Grinding dust must stay out of a control cabinet in a welding shop. The cabinet's opening is framed by a sheet edge 1.5 mm thick, whose centreline is a rectangle of 258.5 x 358.5 mm. With the door shut, that edge stops 4.1 mm from the door's inner face. This part fills the gap all round, fixed to the door, and must recover each time the door is opened. A hand-turned latch pulls the door shut, so it can't demand much force, and the hinged door may hang a few millimetres off centre. Inside its flanges the door is 296 x 396 mm. Production is 40 cabinets a year.

A thin steel edge seals well by sinking into something soft. Foam 6 mm thick against a 4.1 mm gap is squeezed by 1.9 mm, or 32%: enough to follow small waves in the sheet, yet light enough for a hand latch.

The strip is 14 mm wide and centred on the steel edge. That leaves about 6 mm on each side, so the door can hang a few millimetres off and still seal. The corners set the foam's outer radius, because the steel edge turns them square. A radius of 16 mm, concentric with the inner 2 mm, would leave only 2.2 mm outside the steel. With the door 3 mm off both sideways and in height, the foam would then cover barely 0.1 mm of the steel at one corner, and dust would get in. The outer radius is therefore 4 mm, which leaves 7 mm there, and almost 3 mm with the door that far off. Outside it measures 272.5 x 372.5 mm, which clears the door's flanges by almost 12 mm all round.

It is cut from sheet as one closed frame. Strip from a roll would waste less foam, but its four corner joints are where dust would get in. The flat back is glued to the door.

The part in build123d (millimetres):

```python
"""Door gasket."""

from build123d import *

CAB_W = 300
CAB_H = 400
SHEET = 1.52
LIP = 20
OPEN_X, OPEN_Y = CAB_W / 2 - LIP, CAB_H / 2 - LIP
GASKET_W, GASKET_T = 14, 6          # the cabinet's steel edge squeezes it by 32%
GASKET_R, GASKET_INNER_R = 4, 2     # small outside, to cover the steel edge's square corners


def box_section(w, h, wall, r, inner_r, plane=Plane.XY):
    with BuildSketch(plane) as sketch:
        RectangleRounded(w, h, r)
        RectangleRounded(w - 2 * wall, h - 2 * wall, inner_r, mode=Mode.SUBTRACT)
    return sketch.sketch


with BuildPart() as gasket:
    extrude(box_section(2 * OPEN_X + GASKET_W - SHEET, 2 * OPEN_Y + GASKET_W - SHEET, GASKET_W, GASKET_R, GASKET_INNER_R), GASKET_T)

result = gasket.part
```
